This plate backs a switch box's 1.5 mm end wall and carries the handle linkage. 2,000 a year, indoors.

Datum: hub axis; x toward the box's back, a upward, depth from the wall's inner face; mm.
- Hub spigot: 45.9 across.
- M5 fasteners through the wall: (101, ±55.5), (133, ±55.5), (-85, -91), (-11.5, 177), (2, 120).
- Fixed 8 mm pivots inside: (63, -38), (-65, -150), (-69.2, -110.2), (-58, 13), (-58, 43).
- A fixed 10 mm stop pin at (-9, 45.6) takes the hub's 17 N m.
- A crank 60 wide, centred on x -11.5, turns on an 8 mm pin along x at a 157, depth 54.
- An 8 mm padlock shackle must hold the hub from outside, at (-31, -45), 25 in front. The wall has a 29 x 7 slot there, centred on (-29.8, -43.2) and turned 15 degrees.
- A spring hooks on at (-104, 94.3), depth 13.

All these pivots must keep their places relative to the hub, so one plate carries them, and the thin wall only closes the box and holds the plate to it. It is 3 mm S355, laser cut, bent and zinc plated, with the pivot holes drilled in a jig.

The pivots are shoulder rivets. Their holes are countersunk on the wall side, so that the tails are upset flush and the plate lies flat. The stop pin sees at least 17 N m / 0.0465 m, about 370 N.

Two ears bent inward, 61 mm apart, hold the crank's pin at both ends with 0.5 mm of play on each side. Cut from the same blank, they need no joint that could shift.

The padlock lug is bent outward through the wall's slot, with a 10 mm hole. Since it is part of the plate, undoing a screw outside does not free it. A small tongue, bent twice, brings the spring's hole to its depth.

CAD program (CadQuery, mm):

```python
"""Wall plate. Backs the handle wall, carries the linkage, and ends outside in the lock lug.

x and y are the brief's x and a. z points out of the box, and the wall's inner face lies at z = 3, so that depth is 3 - z.
"""

from math import atan2, cos, degrees, hypot, radians, sin
import cadquery as cq

PLATE = 3
CLEAR5 = 5.5
PIN = 8
PIN_HOLE = 8.3
POST = 10
O, SIDES = cq.Location(), (1, -1)


def polar(r, angle, about=(0, 0)):
    return about[0] + r * cos(radians(angle)), about[1] + r * sin(radians(angle))


def turned(points, angle):
    return [polar(hypot(x, y), degrees(atan2(y, x)) + angle) for x, y in points]


HANGER_X = -56
HANGER_HOLES = [(x, a) for x in (-16, 16) for a in (-55.5, 55.5)]
HUB_X = -173
SPIGOT_D = 46
END_TURN = 15
LOCK_U, LOCK_V, LOCK_W, PADLOCK = 54, 31, 28, 10
THROW = 120
LEVER_HALF = 10
BELL_Y = 54
BELL_A = 157
BELL_X = 28
BELL_T = 4
BALL_W = 9
BALL_LIFT = 5
BALL_OUT = BALL_LIFT + BALL_W / 2
BELL_MID = -BALL_OUT - BELL_T / 2
BELL_HALF = BELL_X + BELL_T / 2
END_STOP, = turned([(44, -LEVER_HALF - POST / 2)], 180 - THROW / 2)
TAIL_STEP = 1.9
BAR_PIVOT, PAWL_PIVOT, PAWL_SWING, PAWL_KEEPER = (63, -38), (-65, -150), 12, 40
LATCH_PIVOT = (-58, 13)
LATCH_EYE = (-104, 5)
LATCH_STOP = 30
PLATE_PINS = [BAR_PIVOT, PAWL_PIVOT, polar(PAWL_KEEPER, 90 + PAWL_SWING / 2, PAWL_PIVOT), LATCH_PIVOT, polar(LATCH_STOP, 90, LATCH_PIVOT)]
PLATE_SCREW, PLATE_STUDS = (-85, -91), [(BELL_MID, 177), (2, 120)]
PLATE_BOLTS = [(HANGER_X - HUB_X + x, a) for x, a in HANGER_HOLES] + [PLATE_SCREW, *PLATE_STUDS]
PULL_FITTED = 88
EYE = 3
EYE_SLACK = 0.65
PULL_SPAN = PULL_FITTED + 2 * EYE_SLACK  # between the holes that a tension spring hooks into


def tongue(x0, x1, length, r=0):
    return [(x0, 0), (x1, 0), (x1, length, r), (x0, length, r)]


def sized(points, d):
    return [(x, y, d) for x, y in points]


def pad(outline, holes=()):
    """Extrudes an outline of (x, y) or (x, y, corner radius), with holes (x, y, d)."""
    sketch = cq.Workplane("XY").polyline([p[:2] for p in outline]).close()
    for x, y, d in holes:
        sketch = sketch.moveTo(x, y).circle(d / 2)
    body = sketch.extrude(PLATE)
    for x, y, r in (p for p in outline if any(p[2:])):
        body = body.edges("|Z").edges(cq.selectors.NearestToPointSelector((x, y, PLATE / 2))).fillet(r)
    return body


def flange(sheet, place, turn, at, angle, outline, holes=()):
    """Bends a flange off the edge y = at of the turned sheet, along the outline's first side, and returns the sheet and the flange's place."""
    centre = 2 * PLATE if angle > 0 else -PLATE
    axis = place * cq.Location((0, 0, 0), (0, 0, 1), turn) * cq.Location((0, at, centre))
    x0, x1 = outline[0][0], outline[1][0]
    bend = (
        cq.Workplane("XZ")
        .polyline([(x0, -centre), (x1, -centre), (x1, PLATE - centre), (x0, PLATE - centre)])
        .close()
        .revolve(abs(angle), (0, 0, 0), (angle, 0, 0))
    )
    place = axis * cq.Location((0, 0, 0), (1, 0, 0), angle) * cq.Location((0, 0, -centre))
    sheet = sheet.union(bend.val().moved(axis)).union(pad(outline, holes).val().moved(place))
    return sheet, place


def rivet_holes(sheet, points, d=PIN):
    """Countersunk at the top face, so that the tails are upset flush."""
    top = sheet.faces(">Z").workplane(origin=(0, 0, PLATE))
    return top.pushPoints(points).cskHole(d - TAIL_STEP, d - TAIL_STEP + 2, 90)


notch = turned([(-LOCK_U - 4, -LOCK_V), (LOCK_W - LOCK_U + 4, -LOCK_V)], END_TURN)
eye, neck, pin = LATCH_EYE[1] + PULL_SPAN, BELL_HALF + 0.5 - PLATE, BELL_Y - 2 * PLATE
head = [(neck - 4, 106, 1.5), (neck - 4, 110, 1.5), (neck, 110), (neck, BELL_A + 12), (neck - 4, BELL_A + 12), (neck - 14, 186, 5)]
plate = pad([(148, -72, 5), (148, 106, 5), *[(BELL_MID + s * x, *rest) for s in SIDES for x, *rest in head[::s]], (-80, 106, 2),
             (-80, -68, 3), (-94, -82, 3), (-94, -162, 5), (notch[0][0], -162, 5), (*notch[0], 2), (*notch[1], 2), (0, -72, 5)],
            sized(PLATE_BOLTS, CLEAR5) + [(0, 0, SPIGOT_D + 0.3)])
plate = rivet_holes(plate, [END_STOP], POST)
plate = rivet_holes(plate, PLATE_PINS)
for s in SIDES:  # the bell crank's ears
    ear = [(110, 0), (BELL_A + 12, 0), (BELL_A + 12, pin + 12, 10), (BELL_A - 10, pin + 12, 10), (110, 14, 5)]
    plate, _ = flange(plate, cq.Location((BELL_MID, 0, 0)), 90 * s, neck, -90,
                      [(s * a, *rest) for a, *rest in ear], [(s * BELL_A, pin, PIN_HOLE)])
plate, _ = flange(plate, O, 180 + END_TURN, LOCK_V, 90, tongue(LOCK_U - LOCK_W, LOCK_U, 33, 5), [(LOCK_U - 12, 22.3, PADLOCK)])
plate, step = flange(plate, O, 90, 80, -45, tongue(eye - 4, eye + 8, 13))
plate, _ = flange(plate, step, 0, 13, 45, tongue(eye - 4, eye + 8, 14, 2), [(eye, -LATCH_EYE[0] - 95.6, EYE)])  # anchors the latch's spring

result = plate
```
